Rubber track belts sag between their end wheels. On this machine the upper run needs one support, halfway along.

- Datum: the track frame's flat steel top, 140 mm wide, with its outer edge rounded and its inner edge square.
- The belt's inner face runs 72.8 mm above it.
- Two rows of guide horns hang 24 mm down from the belt, between 14 and 33 mm each side of the middle.
- The wheels are 1,152 mm apart. The upper run weighs about 17 kg; allow 500 N for bouncing.
- The belt moves both ways at up to 0.7 m/s, carrying mud and grit.
- 24 a year.

A light, slow belt does not need a roller with its seals and grease. A fixed skid has nothing to seize.

It is one strip of 5 mm S355, folded into an upturned channel and welded to the frame by its two feet. The top stands 47.8 mm high, 1 mm under the horns' tips, so a taut belt clears it and a sagging one rests on it. It is 80 mm wide, to cover both rows of horns, which span 66 mm.

Along the belt it measures 130 mm. The folds have a 15 mm outside radius, so horns ride up on to the top from either direction instead of catching an edge. The channel is open at both sides, so mud that gathers on the frame under it can be hosed out.

CAD program (CadQuery, mm):

```python
"""Belt skid. The upper run slides on it."""

import math
import cadquery as cq

LINK_PITCH = 48
SPROCKET_TEETH = 20
GUIDE_H = 24
AXLE_Z = 180
CORD_R, CORD_DEPTH = SPROCKET_TEETH * LINK_PITCH / (2 * math.pi), 15  # the belt has its pitch at the steel cords, this far under its inner face
BELT_R = CORD_R - CORD_DEPTH
FRAME_Z = (72, 245)
FRAME_T = 5
FRAME_R = 10
SKID_TOP = AXLE_Z + BELT_R - GUIDE_H - 1

rise = SKID_TOP - FRAME_Z[1]
skid = (
    cq.Workplane("XZ")
    .polyline([
        (65, 0), (65, rise), (-65, rise), (-65, 0),
        (-65 + FRAME_T, 0), (-65 + FRAME_T, rise - FRAME_T),
        (65 - FRAME_T, rise - FRAME_T), (65 - FRAME_T, 0),
    ])
    .close()
    .extrude(80 / 2, both=True)
)
skid = skid.edges("|Y and >>Z[-2]").fillet(FRAME_R)
skid = skid.edges("|Y and >Z").fillet(FRAME_R + FRAME_T)

result = skid
```
